The gear housing of an air-driven head changes its inner volume at every stroke: a 20 mm rod enters by 67 mm, about 21 cm³, and pistons that vent into the housing add up to 26 cm³. We need a plug that lets this air through both ways but keeps chips out and grease in.

It screws into a G1/8 thread through a side wall about 10 mm thick, with an 18 mm spot face as datum. The spot face is sunk 2.7 mm into the outside of the wall, which is thicker around it. Inward, leave the last part of the wall free. Outward it may stand 12 mm proud. Coolant splashes the wall, and the plug is taken out for cleaning with an ordinary spanner. One per head, 300 heads a year.

A drilled hole would pass chips, and a valve would pass air one way only. A porous metal crown does both jobs without moving parts, so the plug is a bought one in brass with a crown of sintered bronze; both stand coolant.

The thread is 7 mm long, within the 10 mm wall. A hexagon, 13 across flats and 8 high, seats on the spot face; its corners reach 15 mm, inside the 18. Above it the crown is 11 across and ends 11 mm out, within the 12, with a 1.5 mm chamfer.

The hexagon's height is for the ordinary spanner. The spanner's head is wider than the spot face, so it grips only what stands out of the wall, which is 5.3 mm (8 − 2.7). A hexagon 4 mm high would leave it 1.3 mm, and it could slip off.

A 6 mm bore runs up from the inner end and stops 2 mm below the top. The air then has only a thin porous wall to cross, 2 mm at the top and 2.5 at the sides, which keeps back pressure low. How fast it clogs in use is to be tested.

The part in CadQuery (millimetres):

```python
"""Breather."""

from math import cos, pi
import cadquery as cq

PORT_D = 9.73
PORT_L = 7

port = cq.Workplane("XY").circle(PORT_D / 2).extrude(-PORT_L).faces("<Z").chamfer(0.6)
crown = cq.Workplane("XY").circle(11 / 2).extrude(11).faces(">Z").chamfer(1.5)
hexagon = cq.Workplane("XY").polygon(6, 13 / cos(pi / 6)).extrude(8)  # 5.3 stand out of the wall for the spanner
bore = cq.Workplane("XY").workplane(offset=-PORT_L).circle(6 / 2).extrude(PORT_L + 9)

breather = crown.union(hexagon).union(port)
breather = breather.cut(bore)  # its crown is porous

result = breather
```
